A crimped contact is pushed into a plastic housing from the rear and must lock there for good. This part sits in the housing's bore and does the locking.

Interfaces, in mm, rearward from the shoulder against which it is pressed:
- Shoulder: 6.7 inside.
- Bore: 7.2 at the shoulder, 7.3 from 5.0 to 6.2, then widening to 7.7 at 10.6; at 10.7 it steps back to 7.3.
- Contact: 5.5 over its corners, with a rounded nose. Six rigid barbs, 0.8 wide and 6.0 across, end 0.3 in front of the shoulder when the contact is home.
- The contact comes at any turn and should click in with a light push.

A pull of 80 N on the contact must go into the bore's step. The part goes in from the rear and needs no other fixing. Temperature -40 to +85 °C, damp air. Yearly need: 2,000,000.

Locking at any turn calls for springs all round, so the ring has nine tines that lean inward to 5.4 mm across. They form a funnel for the contact's nose, spread by 0.3 mm over the barbs, and close behind them. Gaps between the tines are narrower than a barb; only at the seam could one barb miss.

Each tine is 5 mm long and 0.3 mm thick, and sees 1.5 × 0.3 × 0.3/5² × 190,000 = 1,030 MPa. That needs spring-hard strip, and damp air makes it stainless: 301.

At the rear, nine spurs, 4 mm long, rise by 0.2 mm. They bend in as the ring is pressed home, then spring out in front of the bore's step, and take about 9 N each under the 80 N pull.

The strip is stamped, then rolled in ten steps until its ends butt. Tines and spurs lie on the flat lands between the bends. Over its corners the ring is 7.4 mm, which makes it a press fit.

CAD program (build123d, mm):

```python
"""Retaining ring. A butted sleeve with nine spurs and nine tines, which form a funnel for the contact; the posts between the tines stand on the shoulder, which is at x = -6.5; the rear lies toward -X."""

from math import copysign, pi, tan
from build123d import *

RING_LANDS = 10
SEAM = 0.04
TONGUE_W = 1.3
TONGUE_ROOT = 0.3
SHEAR_GAP = 0.02
LAND_W = TONGUE_W + 0.05
RING_X = -6.5
RING_R = 3.3
RING_T = 0.3
RING_RIM = 1.2
TINE_L = 5
TINE_R = 2.7
SPUR_L = 4
SPUR_RISE = 0.2
RING_END = RING_X - TINE_L - RING_RIM
RING_ROLL = (RING_R, RING_T, RING_LANDS, LAND_W)
TINE = [(RING_X - TINE_L, RING_R), (RING_X, TINE_R)]
SPUR = [(RING_END, RING_R), (RING_END - TONGUE_ROOT, RING_R), (RING_END - TONGUE_ROOT - SPUR_L, RING_R + SPUR_RISE)]
TINE_LANDS = range(1 - RING_LANDS // 2, RING_LANDS // 2)


def around(*angles):
    return Locations([Rot(angle, 0, 0) for angle in angles])


def bend_radius(inner, t, lands, land):
    return inner - land / 2 / tan(pi / lands)


def rolled(inner, t, lands, land):
    """The section of a strip that is rolled in steps, with its lands at the radius inner."""
    with BuildSketch(mode=Mode.PRIVATE) as section:
        for r, mode in ((inner + t, Mode.ADD), (inner, Mode.SUBTRACT)):
            with BuildSketch(mode=mode) as face:
                RegularPolygon(r, lands, major_radius=False, rotation=90 + 180 / lands)
                fillet(face.vertices(), bend_radius(r, t, lands, land))
    return section.sketch


def make_tongue(path, t, width):
    """A tongue on the lowest land."""
    with BuildPart() as tongue:
        with BuildSketch(Plane.XZ):
            Polygon(*[(x, -r) for x, r in path], *[(x, -r - t) for x, r in path[::-1]], align=None)
        extrude(amount=width / 2, both=True)
    return tongue.part


def make_cut(path, width):
    """The window in the lowest land from which a tongue is lanced."""
    (root, r), tip = path[0], path[-1][0]
    with BuildPart() as cut:
        with Locations(((root + tip + copysign(SHEAR_GAP, tip - root)) / 2, 0, -r)):
            Box(abs(tip - root) + SHEAR_GAP, width + 2 * SHEAR_GAP, r)
    return cut.part


with BuildPart() as ring:
    with BuildSketch(Plane.YZ.offset(RING_X)):
        add(rolled(*RING_ROLL))
        Rectangle(SEAM, 2 * RING_R, align=(Align.CENTER, Align.MIN), mode=Mode.SUBTRACT)
    extrude(amount=RING_END - RING_X)
    with around(*[360 / RING_LANDS * k for k in TINE_LANDS]):
        add(make_cut(TINE, TONGUE_W), mode=Mode.SUBTRACT)
        add([make_tongue(path, RING_T, TONGUE_W) for path in (TINE, SPUR)])

result = ring.part
```
